A caravan window has two clear panes bonded together with air between them. This is the cabin-side pane.

Positions are from the window's centreline (x) and the outer pane's lower edge (z), in mm.
- The outer pane is 3 mm acrylic. Its flat bonding face surrounds a dish 19 deep, whose mouth is 786 x 364, from z 46 to 410, with R49 corners.
- Flat pads, 56 square, interrupt that mouth at (±247, 44) and (±395, 161).
- Pins of 7 mm diameter pass through both panes at (±237, 56), (±257, 56), (±380, 151) and (±380, 171). They suit 6 mm of sheet in all.
- A seal needs the outer pane bare beyond x ±406, below z 32 and above z 424.
- The air gap should be 10 to 16 mm.
- Two breather plugs with 7.9 mm soft necks fit near the upper corners.
- Service is from -30 to 60 °C.
- 10,000 a year.

The pane has to bond to acrylic and grow with it, so it is acrylic too, 3 mm thick to make up the 6 mm stack. It is vacuum formed and trimmed on a router.

The outline is 808 x 386 mm with R60 corners, from z 35 to 421. That leaves the seal's band free and gives a nominal 11 mm border round the mouth of the outer dish. A flat sheet would leave 19 mm of air. I dish this pane 5.5 mm the same way, which brings the gap to 13.5 mm and stiffens the sheet.

The dish rises over a 15 mm run and blends with radii of 3.5 and 6.5 mm, which suits forming. It is notched to leave the four pads flat, so the pins pass only through bonded sheet. Their holes are 7.5 mm, so no pin presses on the acrylic. Two more 7.5 mm holes at (±330, 380) take the plugs, on the flat floor of the dish.

CAD program (CadQuery, mm):

```python
"""Inner pane. Here y is the height that the brief calls z, from the outer pane's lower edge; z = 0 is the cabin face of the flat border."""

from math import atan2, cos, degrees, radians, sin, tan
import cadquery as cq

SHEET = 3
PANE_W = 876
PANE_H = 470  # the outer pane's height
RIM, RIM_TOP = 9, 447
INNER_W, INNER_BOTTOM, INNER_R, BOND = 808, 35, 60, 11
INNER_TOP = RIM_TOP - (INNER_BOTTOM - RIM)  # leaves the seal's land as wide as at the sill
INNER_MID = (INNER_TOP + INNER_BOTTOM) / 2
DISH_RUN, BLEND = 15, 3.5
INNER_DISH = 5.5
PAD_L, PAD_R, PAD_MOUTH = 56, 7, 18
LATCH_PAD_TOP, STAY_PAD_EDGE = 72, 367
PLUG_X = 330
PLUG_Z = 380
SCREW_PITCH = 20
PANE_HOLE = 7.5
LATCH_X, LATCH_Z, LATCH_SCREWS = 247, 66, 10
STAY_X = 380
STAY_Z = 182
BRACKET_SCREWS = 21
FIXINGS = [(side * LATCH_X, LATCH_Z - LATCH_SCREWS, 0) for side in (-1, 1)] + [(side * STAY_X, STAY_Z - BRACKET_SCREWS, 90) for side in (-1, 1)]
HOLES = [(x + k * cos(radians(a)), z + k * sin(radians(a))) for x, z, a in FIXINGS for k in (-SCREW_PITCH / 2, SCREW_PITCH / 2)]
PADS = [p for side in (-1, 1) for p in ((side * LATCH_X, LATCH_PAD_TOP - PAD_L / 2), (side * (STAY_PAD_EDGE + PAD_L / 2), STAY_Z - BRACKET_SCREWS))]
PLUGS = [(-PLUG_X, PLUG_Z), (PLUG_X, PLUG_Z)]


def pane_form(depth, skin=0):
    """All that lies on the cabin side of a dished pane, or of a skin that far into it; z points out of the vehicle."""
    slope = degrees(atan2(DISH_RUN, depth))
    grow = skin * tan(radians(90 - slope) / 2)
    # The dish, notched for four flat pads that carry the fittings
    outline = (
        cq.Sketch()
        .push([(0, INNER_MID)])
        .rect(INNER_W - 2 * BOND + 2 * grow, INNER_TOP - INNER_BOTTOM - 2 * BOND + 2 * grow)
        .reset()
        .push(PADS)
        .rect(PAD_L - 2 * grow, PAD_L - 2 * grow, mode="s")
        .reset()
        .vertices("not (<X or >X or <Y or >Y)")
        .fillet(PAD_R - grow)
        .reset()
        .vertices("(<X or >X or <Y) exc ((<X or >X) and (<Y or >Y))")
        .fillet(PAD_MOUTH + grow)
        .reset()
        .vertices("(<X or >X) and (<Y or >Y)")
        .fillet(INNER_R - BOND + grow)
        .reset()
    )
    dish = cq.Workplane("XY", origin=(0, 0, skin)).placeSketch(outline).extrude(depth, taper=slope)
    root = cq.selectors.BoxSelector((-PANE_W / 2, 0, skin - 0.1), (PANE_W / 2, PANE_H, skin + 0.1))
    return (
        cq.Workplane("XY", origin=(0, PANE_H / 2, skin))
        .rect(PANE_W + 4 * RIM, PANE_H + 4 * RIM)
        .extrude(-4 * SHEET)
        .union(dish)
        .edges(root)
        .fillet(BLEND + SHEET - skin)
        .faces(">Z")
        .edges()
        .fillet(BLEND + skin)
    )


pane = (
    cq.Workplane("XY", origin=(0, 0, -1))
    .moveTo(0, INNER_MID)
    .rect(INNER_W, INNER_TOP - INNER_BOTTOM)
    .extrude(INNER_DISH + SHEET + 2)
    .edges("|Z")
    .fillet(INNER_R)
    .pushPoints(HOLES + PLUGS)
    .circle(PANE_HOLE / 2)
    .cutThruAll()
    .intersect(pane_form(INNER_DISH, SHEET))
    .cut(pane_form(INNER_DISH))
)

result = pane
```
